- Protects the underside of a small robot's steered wheel module and supports one end of a pinion.
- Datum: floor z = 0, steering axis, y to the rear, headings from the front.
- Standoffs end at z 10.2, with M4 pilot holes at x ±55, y 0.5, 30.5 and 40.5. Peg holes, 2.6 across, lie at (±51.2, -2.3) and (±55, 35.5).
- Housing underside at z 23.4. It has a peg hole and a peg slot at radius 43.5, ±45°. M4 screws come down at radius 43.4, ±35.5°, to z 15.2.
- Pinion pin: 6.06 mm shank, 4 long, at (-44.5, 14.5), top of its seat at z 10.2. It carries 31 N sideways.
- A ring gear of radius 37.2 must drop out downward.
- Screw heads, 8.5 across, hang to z 13.8 at radius 42.5, headings 0, ±72° and ±144°. Above each head sits a bearing, 13 across, from z 18.8 to 22.8.
- Ground clearance at least 5 mm; the robot crosses small edges. Dry, dusty floors.
- 40 a year.

The guard has to meet neighbours at two heights, z 10.2 and 23.4, and stay clear of the floor. A flat 4 mm frame under the standoffs leaves 6.2 mm of clearance. Two skids rise from it to the housing between headings 20 and 50°, in the gap between the hanging screw heads. Their rounded noses, of 17.2 mm radius, ride over edges instead of catching.

One PETG print combines all this. It lies on its underside, with supports only under the noses.

The opening has a radius of 40 mm, so the ring gear drops through with 2.8 to spare. Six countersinks set the M4 heads 0.2 mm deep, out of the floor's way. The two long screws form 8.2 mm of thread in the skids, about two diameters. Pegs on standoff seats and skids locate the guard.

The pin's hole is reamed to 6 mm after printing, because the press fit of 0.06 is finer than the printer holds.

The model, in build123d:

```python
"""Base guard. Closes the underside round the lower ring; two skids rise to the housing beside its open front.
z = 0 is the guard's underside, 6.2 above the floor."""

from math import atan2, cos, degrees, hypot, radians, sin
from build123d import *

EDGE = 0.4
CLEAR = {3: 3.3, 4: 4.4, 5: 5.3}  # clearance holes
PILOT = {3: 2.6, 4: 3.5, 5: 4.3}  # holes in which a screw forms its own thread
PILOT_DEPTH = 11  # of the blind ones
SINK = {3: 6.8, 4: 9.1}  # countersinks for ISO 10642 heads
PEG_D = 2.4
PEG_H = 1.6
STEADY_HOLE = 6
RING_TEETH, PINION_TEETH, SPUR_M = 48, 14, 1.5
RING_SHIFT, PINION_SHIFT = -0.2, 0.4  # profile shifts, in modules; they help to set the pinion's distance from the steering axis
GUARD_Z, GUARD_T, GUARD_IN_R, GUARD_CORNER_Y, SKID = 6.2, 4, 40, -2.5, (20, 50)
HOUSING_Z = 23.4
HOUSING_R = 47.5
GUARD_SINK = 0.2
HALF_WIDTH, REAR_Y, REAR_CORNER_R = 60, 45.5, 3
STANDOFF_X = 55
FRONT_SCREW_Y = 0.5
REAR_SCREW_Y = (30.5, 40.5)
FRONT_PEG, REAR_PEG = (51.2, -2.3), (STANDOFF_X, 35.5)
PEG_R = 43.5
SKID_PEG = 45
ARCH_SCREW_R = 43.4
FRONT_LEG = 35.5
MOTOR_R, MOTOR_HEADING = SPUR_M * ((RING_TEETH + PINION_TEETH) / 2 + RING_SHIFT + PINION_SHIFT), 108


def polar(r, heading):
    return (r * sin(radians(heading)), -r * cos(radians(heading)))


def both_sides(points):
    return [(side * x, y) for x, y in points for side in (1, -1)]


RIGHT_MOTOR, LEFT_MOTOR = both_sides([polar(MOTOR_R, MOTOR_HEADING)])
STANDOFF_XY = both_sides([(STANDOFF_X, y) for y in (FRONT_SCREW_Y, *REAR_SCREW_Y)])
STANDOFF_PEG_XY = both_sides([FRONT_PEG, REAR_PEG])
FRONT_LEG_XY = both_sides([polar(ARCH_SCREW_R, FRONT_LEG)])
SKID_PEG_XY = both_sides([polar(PEG_R, SKID_PEG)])


def at_height(points, z):
    return [(x, y, z) for x, y in points]


def turned(profile):
    """A solid of revolution about Z, from (radius, height) corners."""
    with BuildPart() as body:
        with BuildSketch(Plane.XZ):
            Polygon(*profile, align=None)
        revolve(axis=Axis.Z)
    return body.part


def peg(d=PEG_D):
    return turned([(0, 0), (d / 2, 0), (d / 2, PEG_H - EDGE), (d / 2 - EDGE, PEG_H), (0, PEG_H)])


def bore(d, depth, lead=0.3):
    """The room of a hole that runs down from z = 0, with a lead-in."""
    return turned([(0, 0), (d / 2 + lead, 0), (d / 2, -lead), (d / 2, -depth), (0, -depth)])


def holes(points, z, d, depth, from_below=False):
    """The rooms of holes with a lead-in that start in the face at z."""
    return [Location((x, y, z), (180 * from_below, 0, 0)) * bore(d, depth) for x, y in points]


def frame_outline(blend, corner_y, blend_r=0):
    """The guard's plan: round under the housing, and widened to a square rear for the standoffs."""
    with BuildSketch() as outline:
        right = [polar(HOUSING_R, blend), (HALF_WIDTH, corner_y), (HALF_WIDTH, REAR_Y)]
        Polygon(*right, *[(-x, y) for x, y in reversed(right)], align=None)
        fillet(outline.vertices().group_by(Axis.Y)[-1], REAR_CORNER_R)
        fillet(outline.vertices().filter_by_position(Axis.Y, corner_y - 0.1, corner_y + 0.1), 1.5)
        Circle(HOUSING_R)
        if blend_r:
            fillet(outline.vertices().filter_by_position(Axis.Y, right[0][1] - 0.1, right[0][1] + 0.1), blend_r)
    return outline.sketch


def guard_rim(edge):
    """The outer edges along the guard's underside and nose."""
    a, middle, b = edge @ 0, edge @ 0.5, edge @ 1
    heading = degrees(atan2(middle.X, -middle.Y))
    outer = hypot(middle.X, middle.Y) > HOUSING_R - 0.1 and middle.X > 0.1
    return outer and (middle.Z < 0.01 or heading < SKID[1] - 5 and abs(a.Z - b.Z) > 1)


height = HOUSING_Z - GUARD_Z
sweep_r = height - GUARD_T
with BuildPart() as guard:
    extrude(frame_outline(SKID[1], GUARD_CORNER_Y), height)
    Hole(GUARD_IN_R)
    # The open front, with the skid's rounded nose
    with BuildSketch(Plane((0, 0, 0), x_dir=(*polar(1, SKID[0] + 90), 0), z_dir=(*polar(1, SKID[0]), 0))):
        with BuildLine():
            Polyline((0, height), (-height, height), (-height, 0), (height, 0))
            RadiusArc((height, 0), (0, height), height)
        make_face()
    extrude(amount=HALF_WIDTH, mode=Mode.SUBTRACT)
    # The skid's back sweeps down to the flat frame
    with BuildSketch(Plane((0, 0, 0), x_dir=(*polar(1, SKID[1] + 90), 0), z_dir=(*polar(1, SKID[1]), 0))):
        with BuildLine():
            Polyline((sweep_r, GUARD_T), (2 * HALF_WIDTH, GUARD_T), (2 * HALF_WIDTH, height), (0, height))
            RadiusArc((sweep_r, GUARD_T), (0, height), sweep_r)
        make_face()
    extrude(amount=2 * HALF_WIDTH, both=True, mode=Mode.SUBTRACT)
    split(bisect_by=Plane.YZ)
    chamfer([edge for edge in guard.edges() if guard_rim(edge)], EDGE)
    mirror(about=Plane.YZ)
    with Locations([Location(xy, (180, 0, 0)) for xy in at_height(STANDOFF_XY, 0)]):
        add(turned([(0, 0), (SINK[4] / 2, 0), (SINK[4] / 2, -GUARD_SINK), (CLEAR[4] / 2, (CLEAR[4] - SINK[4]) / 2 - GUARD_SINK), (CLEAR[4] / 2, -GUARD_T), (0, -GUARD_T)]), mode=Mode.SUBTRACT)
    add(holes(FRONT_LEG_XY, height, PILOT[4], PILOT_DEPTH), mode=Mode.SUBTRACT)
    with Locations(at_height(STANDOFF_PEG_XY, GUARD_T) + at_height(SKID_PEG_XY, height)):
        add(peg())
    add(holes([LEFT_MOTOR], GUARD_T, STEADY_HOLE, GUARD_T), mode=Mode.SUBTRACT)

result = guard.part
```
